We need a plate to go under the heads of three M16 screws, class 10.9, which clamp a reducer to a cast aluminium web. Each screw pulls with about 110 kN, its head is Ø24, and the hole in the aluminium is Ø17.5.

Datum is the reducer's axis. The screws sit on a radius of 114 mm at -15°, 0° and +15°. Inward, the plate must clear a motor flange whose flat side lies 96 mm from the axis. Outward, it must clear the wall of a Ø254 recess, 4 mm deep, which it reaches through a Ø256 bore. Motor flange and plate lie on the same face. Four such groups of screws surround each motor, so we use 1,200 plates a year. The place is dry and covered.

Straight on the aluminium, a head would bear on π/4 x (24² - 17.5²) = 212 mm², which gives 520 MPa. That is far more than a casting stands.

One plate under all three heads uses most of the segment between motor and wall. It bears on about 2,100 mm², so 330 kN comes down to an average of 157 MPa. It is 5 mm thick. The flat side stays 1 mm off the motor flange and the arc 0.5 mm off the recess's wall, which still leaves every head fully on steel.

I make it of S355, laser cut, and drill the holes in a jig. They are Ø16.5, narrower than those in the web, so that the plate has only 0.25 mm of play: it can't reach the recess's wall, and no head can overhang its arc. But sharp edges wouldn't do. The fillet under an M16 head has a radius of at least 0.6 mm and so is Ø17.2 to Ø17.7 across: the head would ride on the hole's edge, and the screw would lose pull as that edge gives way. So each hole has a countersink of 90° to Ø18 on one side, and that side goes under the heads. Each head then bears on π/4 x (24² - 18²) = 198 mm² of steel at 556 MPa, and S355 stands about 760 MPa under a screw head. Blackening is enough in a dry place.

The part in CadQuery (millimetres):

```python
"""Pressure plate."""

from math import asin, cos, degrees, radians, sin
import cadquery as cq


def polar(r, angle):
    return (r * cos(radians(angle)), r * sin(radians(angle)))


MAIN_MOTOR_FLANGE = 192  # IEC 60072 FF215
MOTOR_ROOM = 256  # the circle that a main motor passes through
CARRIER_SCREWS = [polar(114, side + step) for side in range(0, 360, 90) for step in (-15, 0, 15)]  # four groups of three round the reducer's axis
PLATE_3_T = 5  # steel plates spread the carrier screws' preload over the aluminium


def pressure_plate_face():
    """A segment between the motor's flange and the wall, under three screws."""
    r, x, y = MOTOR_ROOM / 2 - 1.5, MAIN_MOTOR_FLANGE / 2 + 1, 56
    end = degrees(asin(y / r))
    return (
        cq.Workplane("XY")
        .moveTo(x, -y)
        .lineTo(*polar(r, -end))
        .threePointArc((r, 0), polar(r, end))
        .lineTo(x, y)
        .close()
    )


plate = (
    pressure_plate_face()
    .extrude(PLATE_3_T)
    .faces(">Z")
    .workplane(origin=(0, 0, 0))
    .pushPoints(CARRIER_SCREWS[:3])
    .cskHole(16.5, 18, 90)  # to 18, clear of the fillet under the head
)

result = plate
```
